Each of the stator's twelve teeth is wound directly, and needs an insulating end cap at both ends of its stack: 480,000 a year, preferably one shape.

Take heights from the stack's end and radii from the motor axis, along the tooth. The tooth is 6 wide from 23.9 to 33.2; its tip spans 12° each way at the 22.5 bore. A 1.5 hole at 34.2 runs through all the sheets, each 0.5 thick; the end sheet has pegs 1.5 across, 0.25 proud, at 26 and 30.5. Slot film stands 2.3 past the stack. The coil is 0.9 wire, at most 0.99 over its enamel, nine and a half wires wide, ending at 33. Its leads rise 3.7 to one side of the centre line and 7.2 to the other.

A 1.6 board lies at height 9.5, with slots 1.9 wide at 34.1. At the other end a bearing hub of radius 24.5 comes within 6.5 of the stack, and a casting leaves height 12.4 and radius 35.7. Winding 110 °C.

At this number the cap is moulded, in flame-retardant PBT with 30 % glass, which stands 110 °C. One shape serves both ends, so it obeys the limits of both.

- The foot is 2.3 high with the tooth's plan, so it backs the film up to its edge.
- A saddle with 0.85 mm rounded edges carries the wire over the tooth. Between the cheeks there is 9.5 mm, from 23.5 to 33.
- The inner cheek stops at 5.8, which leaves 0.7 to the bearing hub. The outer cheek rises to 9.5 and carries the board.
- Slots in the outer cheek pinch the leads and hold them upright for soldering. They are 0.88 wide at the root, and the draft opens them to 1.01 at the top. This grips every wire up to height 6.3, and the leads stand upright from 4.4. With 0.94 at the root, the thickest wire, 0.99, would be loose above height 5.2, and the thinnest, 0.95, above 2.9, before it stands upright.
- A 1.8 peg, 2.5 high, locates the board. A 1.45 pin enters the sheet's hole.
- A pocket under the saddle clears the sheet's pegs and thins the section.

The model, in CadQuery:

```python
"""Insulator. End cap of a tooth. Its foot has the tooth's plan and backs the liners' ends; saddle and cheeks stand above them."""

import math
import cadquery as cq

WIDTH = 80
HALF = WIDTH / 2
STATOR_BORE = 45
YOKE_AT, SHOULDER_AT, TOOTH_W = 33.2, 23.9, 6  # along and across a tooth
TIP_ANGLE, TIP_T = 12, 1
DIMPLE_D = 1.5
DIMPLES_AT = (26, 30.5)
SHEET_PILOT_AT, SHEET_PILOT_D = 34.2, 1.5  # the die's pilot hole, which also takes the insulator's pin
FILM_PAST = 2.3
OUTER_CHEEK, INNER_CHEEK, CHEEK_R, CHEEK_HALF = 9.5, 5.8, 35.2, 8.65  # insulator's heights over the stack, and its outer cheek
PEG_AT = 34.1
PEG_D = 1.8
PEG_H = 2.5
INSULATOR_PIN_L = 2
WIRE = 0.9
LEAD_SLOT = 0.88  # at the root; grips wire of 0.95 to 0.99 over the enamel
WIRE_PITCH = 1
LAYER_PITCH = WIRE_PITCH * math.sin(math.radians(60))
FIRST_ROW, FIRST_LAYER, COIL_BEND = 32.5, 3.7, 1.3
LAYERS = [(0, 9), (8.5, 9), (0, 9), (5.5, 6), (0, 3)]  # first row and turns: 36 in all, 0.51 N m/A with the magnets at 100 C
DRAFT = 0.5


def polar(radius, angle):
    return radius * math.cos(math.radians(angle)), radius * math.sin(math.radians(angle))


def both_sides(half):
    """A whole outline, anticlockwise, from its half on the +y side."""
    return [(x, -y) for x, y in half] + half[::-1]


def drafted_block(x, y, height):
    """A block on the foot between two x and two y, its sides leaning in by the draft angle."""
    return (
        cq.Workplane("XY", origin=(sum(x) / 2, sum(y) / 2, FILM_PAST))
        .rect(x[1] - x[0], y[1] - y[0])
        .extrude(height, taper=DRAFT)
    )


def cone(radius, height, angle):
    """A round on the foot, narrowing upward by the angle."""
    top = radius - height * math.tan(math.radians(angle))
    return cq.Workplane(obj=cq.Solid.makeCone(radius, top, height, cq.Vector(0, 0, FILM_PAST)))


TOOTH_TIP = polar(STATOR_BORE / 2 + TIP_T, TIP_ANGLE)
TOOTH_SIDE = [TOOTH_TIP, (SHOULDER_AT, TOOTH_W / 2), (YOKE_AT, TOOTH_W / 2)]

# the start lead rises from the first layer, the end lead from the top layer on the other side
START_LEAD_Y = FIRST_LAYER
END_LEAD_Y = -(FIRST_LAYER + (len(LAYERS) - 1) * LAYER_PITCH)


def pin(diameter, length, edge, at):
    return cq.Workplane("XY", origin=at).circle(diameter / 2).extrude(length).edges("%CIRCLE").chamfer(edge)


inner, outer = FIRST_ROW - WIRE_PITCH * (LAYERS[1][0] + 0.5), FIRST_ROW + WIRE_PITCH / 2
saddle_r, bore = COIL_BEND - WIRE / 2, STATOR_BORE / 2

foot = (
    cq.Workplane("XY")
    .polyline(both_sides([polar(bore - 1, TIP_ANGLE), *TOOTH_SIDE, (YOKE_AT, CHEEK_HALF), (HALF, CHEEK_HALF)]))
    .close()
    .extrude(FILM_PAST)
    .edges("|Z")
    .fillet(0.25)
    .intersect(cq.Workplane("XY").circle(CHEEK_R).circle(bore).extrude(FILM_PAST))
)

inner_h = INNER_CHEEK - FILM_PAST
inner_half = TOOTH_TIP[1] + 0.2
inner_cheek = drafted_block((0, inner), (-inner_half, inner_half), inner_h).cut(cone(bore, inner_h, -DRAFT))

insulator = foot.union(inner_cheek)

# slots that pinch the enamelled leads and hold them upright, though the draft opens them toward the top
outer_h = OUTER_CHEEK - FILM_PAST
for span in [
    (-CHEEK_HALF, END_LEAD_Y - LEAD_SLOT / 2),
    (END_LEAD_Y + LEAD_SLOT / 2, START_LEAD_Y - LEAD_SLOT / 2),
    (START_LEAD_Y + LEAD_SLOT / 2, CHEEK_HALF),
]:
    insulator = insulator.union(drafted_block((outer, HALF), span, outer_h).intersect(cone(CHEEK_R, outer_h, DRAFT)))

saddle = (
    cq.Workplane("YZ", origin=(inner - 0.3, 0, FILM_PAST))
    .slot2D(TOOTH_W - 0.1, 2 * saddle_r)
    .extrude(outer - inner + 0.6)
)

# cores the saddle and clears the end sheet's half-shears
pocket = (
    cq.Workplane("XY", origin=(sum(DIMPLES_AT) / 2, 0, 0))
    .rect(DIMPLES_AT[1] - DIMPLES_AT[0] + 2 * DIMPLE_D, TOOTH_W / 2)
    .extrude(FILM_PAST - 0.6, taper=2)
    .edges("not #Z")
    .fillet(0.5)
)

result = (
    insulator.union(saddle)
    .cut(pocket)
    .union(pin(PEG_D, PEG_H + 1, 0.4, (PEG_AT, 0, OUTER_CHEEK - 1)))
    .union(pin(SHEET_PILOT_D - 0.05, INSULATOR_PIN_L + 1, 0.3, (SHEET_PILOT_AT, 0, -INSULATOR_PIN_L)))
)
```
